Design the pushing blade for a wooden toy bulldozer. It should roll beads and dry sand forward rather than ride over them, and cover the 67.6 mm wide tracks.

Heights are from the blade's lower back edge, which runs just off the floor. Two mahogany legs, 8 mm wide, are glued to the back, centred 15.5 mm each side of the middle and reaching from 1.5 to 34.5 mm up. From each leg stand two 2.9 mm dowels: one 5 mm up that projects 5 mm, and one 31 mm up that projects 3.5 mm.

The blade also swings over the cab and lands upside down on the rear deck, which its top edge must meet at 39 mm. Play loads are about 10 N, but a child may pull or push 90 N at the lower edge. Pale wood without paint, nothing sharp; 10,000 a year.

The hollow face does the rolling: a 36 mm radius along the full 68 mm width. It leaves a 10 mm foot, a 4.5 mm waist 20.5 mm up and a head about 7 mm thick. The back is flat for the legs.

The blade is beech with its grain across the toy, so that the wide ends are strong. The waist is then weak in the other direction: unsupported, 90 N at the foot would give 6 × 90 × 24 / (68 × 4.8²) = 8.3 MPa just above it, over beech's 7 MPa or so. The legs pass behind it and share that load.

The 3 mm dowel holes sit in the thicker foot and head and leave 2.1 mm of wood in front. The crest is rounded, 4.5 mm in front and 2 mm behind, and the other edges 1 mm, for small hands. A crosscut strip is routed from the back for outline and holes, then from the front for the hollow.

CAD program (CadQuery, mm):

```python
"""Blade. Origin: the middle of the heel, where the back meets the foot."""

import cadquery as cq

EDGE_R = 1  # routed and planed edges
CAB_W = 22
ARM_T = 8
ARM_GAP = 0.5  # to the cab's side
BLADE_W, BLADE_H = 68, 39
FOOT_T = 10
WAIST_T = 4.5
HOLLOW_R, WAIST_Z = 36, 20.5
CREST_FRONT_R, CREST_BACK_R = 4.5, 2
PEG_HOLE = 3
PEGS = ((5, 5), (31, 3.5))  # height above the heel and depth in the blade
PIVOT_L = CAB_W + 2 * (ARM_GAP + ARM_T)
ARM_XS = (-(PIVOT_L - ARM_T) / 2, (PIVOT_L - ARM_T) / 2)

side = (
    cq.Sketch()
    .push([(-FOOT_T / 2, BLADE_H / 2)])
    .rect(FOOT_T, BLADE_H)
    .reset()
    .push([(-WAIST_T - HOLLOW_R, WAIST_Z)])
    .circle(HOLLOW_R, mode="s")
    .reset()
    .vertices("<X or <Y")
    .fillet(EDGE_R)  # heel and toe
    .reset()
    .vertices(">Y exc >X")
    .fillet(CREST_FRONT_R)
    .reset()
    .vertices(">Y and >X")
    .fillet(CREST_BACK_R)
    .reset()
)

blade = (
    cq.Workplane("YZ")
    .workplane(offset=-BLADE_W / 2)
    .placeSketch(side)
    .extrude(BLADE_W)
    .faces("<X or >X")
    .edges()
    .fillet(EDGE_R)
)
for z, depth in PEGS:
    blade = blade.cut(
        cq.Workplane("XZ")
        .pushPoints([(x, z) for x in ARM_XS])
        .circle(PEG_HOLE / 2)
        .extrude(depth)
    )

result = blade
```
